Fixed to the frame of a boat window, this piece holds the hook of a latch lever against 165 N of sea pressure and gasket push. From the lever's pivot axis, its seat lies 21.7 mm down, between stops 18.4 mm apart, with an M5 countersunk screw straight below the pivot. When shut, the flat of the hook lies 8 mm down and must be held from above, 1 to 1.5 mm past the pivot towards the pane's middle, so that the load keeps the lever closed. The lever gives access through two windows, 2 to 10 mm either side of its middle; it has a hub of 4.1 mm radius, and its hook sweeps a 12.3 mm radius. The shut hook reaches 4.4 mm behind the pivot, and the wall's edge is 8 mm behind it. Salt water gets in, and the yearly number is 16,000.

The hook has to be held from above through two windows, so the catch ends in two prongs that reach over it. Its side view is constant across the width, which suits a sawn extrusion: 6061-T6, slotted and countersunk.

The block is 18 mm wide, 0.2 mm a side within the stops. A 10.5 mm slot leaves prongs 3.75 mm wide and gives access to the screw between them. The slot's floor lies 13 mm below the pivot, 0.7 mm clear of the sweeping hook.

Each prong ends in a bead of 1.6 mm radius, so the hook slides on a round surface. The beads sit 1.3 mm past the pivot, and the prongs clear the hub by 0.7 mm.

The posts behind are 3 mm thick, since the wall's edge leaves little room, and they are the weakest section. Bending is 82.5 N x 7.5 mm / 5.6 mm³ = 110 MPa; with 7 MPa of tension that is about half of the alloy's 240 MPa.

The part in CadQuery (millimetres):

```python
"""Catch."""

import math

import cadquery as cq

SHELF_Z = 9.5
CLEAR_D = 5.5
SINK_D = 10
PANE_Z = 16
PANE_T = 8
GLUE = 0.2
AXIS_H = 7.5
AXIS_Z = PANE_Z + PANE_T + GLUE + AXIS_H
HOOK_Z = -8
CATCH_W, PRONG_GAP, PRONG, OVER_CENTRE = 18, 10.5, 1.6, 1.3
CATCH_FRONT, CATCH_BACK, CATCH_POST, CATCH_TOP = -6, 7.7, 3, -13
PACKER_T = 0.5
FOOT_Z = SHELF_Z + PACKER_T - AXIS_Z


def catch_body():
    post, top, neck = CATCH_BACK - CATCH_POST, HOOK_Z + 2 * PRONG, HOOK_Z + 0.4
    # where the prong's round bead runs into the underside of its neck
    nose_end = -OVER_CENTRE + math.sqrt(PRONG**2 - (HOOK_Z + PRONG - neck) ** 2)
    return (
        cq.Workplane("YZ")
        .moveTo(CATCH_FRONT, FOOT_Z)
        .lineTo(CATCH_BACK, FOOT_Z)
        .lineTo(CATCH_BACK, top)
        .lineTo(-OVER_CENTRE, top)
        .threePointArc((-OVER_CENTRE - PRONG, HOOK_Z + PRONG), (nose_end, neck))
        .lineTo(post, neck)
        .lineTo(post, CATCH_TOP)
        .lineTo(CATCH_FRONT, CATCH_TOP)
        .close()
        .extrude(CATCH_W / 2, both=True)
        .edges(cq.selectors.NearestToPointSelector((0, CATCH_BACK, top)))
        .fillet(PRONG)
        .edges(cq.selectors.BoxSelector((-1, post - 0.1, CATCH_TOP - 0.1), (1, post + 0.1, neck + 0.1)))
        .fillet(0.8)
    )


catch_top = cq.Workplane("XY", origin=(0, 0, CATCH_TOP))

result = (
    catch_body()
    .cut(catch_top.box(PRONG_GAP, 20, 10, centered=(True, True, False)))
    .copyWorkplane(cq.Workplane("XY", origin=(0, 0, CATCH_TOP)))
    .cskHole(CLEAR_D, SINK_D, 90)
)
```
